We need the foot of a diagonal brace that stiffens a gantry post. Take the centre of the joint as datum.

- On the post: a flat pad 200 mm high and 150 wide, with four M12 threads at ±75 mm vertically and ±55 mm across.
- On the other side: the brace, a steel tube 50 mm wide and 100 deep, cut at 45 degrees. Its end covers 50 mm across and 141 mm vertically, centred on the datum, and is welded on.

The brace pushes or pulls with up to 4.1 kN along its axis, which is 2.9 kN square to the post. The brace must come off for transport, with a spanner. Indoors, damp and dusty. 80 a year.

The part spreads a narrow tube end onto four threads, so a flat plate is enough. I cut it by laser from S235, which welds to the brace without preparation, and paint it with the brace.

It matches the pad, 200 × 150 mm. That leaves 29 mm above and below the tube's end and 50 mm at each side for the weld. The four holes are 13.5 mm, so the M12 bolts still enter when welding has pulled the brace slightly. They lie 30 mm to the side of the tube's wall, which leaves room for a socket.

In tension the two bolts on one side carry 1.45 kN at that 30 mm, or 44 N m across the 200 mm height. At 12 mm thick this gives about 9 MPa. The thickness is there for stiffness and to stay flat during welding, more than for strength.

CAD program (CadQuery, mm):

```python
"""Brace plate, centred on the datum: +x is up, and z = 0 lies on the post's pad."""

import cadquery as cq

CLEAR = {4: 4.5, 5: 5.5, 6: 6.6, 8: 9, 10: 11, 12: 13.5, 14: 15.5, 16: 17.5, 20: 22}  # ISO 273 holes

BRACE_PLATE = (200, 150, 12)
BRACE_HOLES = (150, 110)

result = (
    cq.Workplane("XY")
    .rect(*BRACE_PLATE[:2])
    .extrude(BRACE_PLATE[2])
    .faces(">Z")
    .workplane(origin=(0, 0, BRACE_PLATE[2]))
    .rect(*BRACE_HOLES, forConstruction=True)
    .vertices()
    .hole(CLEAR[12])
)
```
